A roller cage in a miniature guide can creep along its raceway, and a small retainer on the end of the carriage's leg must catch it, taking up to 5 N. One M1.6 screw with a 3 mm head holds the retainer, in a recess that leaves 0.5 mm of depth beside the 1.1 mm head. From the screw's axis, the recess has a roof 1.8 mm above and a side wall 1.8 mm outward, joined by a 0.7 mm radius; the cage, 0.46 mm thick and 3.3 mm high, is centred 2.9 mm inward at the screw's height, and a fixed rail that the retainer must not touch begins 3.25 mm inward. A year's output takes 1,200, for clean-room air.

One screw holds the part, so something else must keep it from turning. I let the recess do it. A plate 3.5 mm high, reaching 1.75 mm outward, lies 0.05 mm from both roof and wall. Its 0.7 mm corners follow the recess.

Inward it reaches 3 mm. That covers 0.33 mm of the cage's 0.46 mm thickness and stays 0.25 mm clear of the rail.

Stainless 301 spring strip, 0.3 mm thick, fits under the head with depth to spare. With 5 N about 1.3 mm beyond the head's edge, the bending stress is 6 × 5 × 1.3 / (3.5 × 0.3²) = 124 MPa, which is little for spring strip.

The outline is laser-cut and tumbled, so it needs no press tool. A 1.8 mm hole clears the screw.

The part in OpenSCAD (millimetres):

```openscad
// Cage stop.

$fn = 96;

M1_6_CLEAR = 1.8;
CAGE_STOP_X = [-3, 1.75];  // about its screw
CAGE_STOP_H = 3.5;
CAGE_STOP_T = 0.3;
CAGE_STOP_R = 0.7;
eps = 0.01;

function span(size) = [-size / 2, size / 2];

// A rectangle between two x and two y.
module patch(xs, ys, radius = 0) {
    offset(r = radius)
        translate([xs[0] + radius, ys[0] + radius])
            square([xs[1] - xs[0] - 2 * radius, ys[1] - ys[0] - 2 * radius]);
}

difference() {
    linear_extrude(height = CAGE_STOP_T, center = true)
        patch(CAGE_STOP_X, span(CAGE_STOP_H), CAGE_STOP_R);
    cylinder(h = CAGE_STOP_T + 2 * eps, d = M1_6_CLEAR, center = true);
}
```
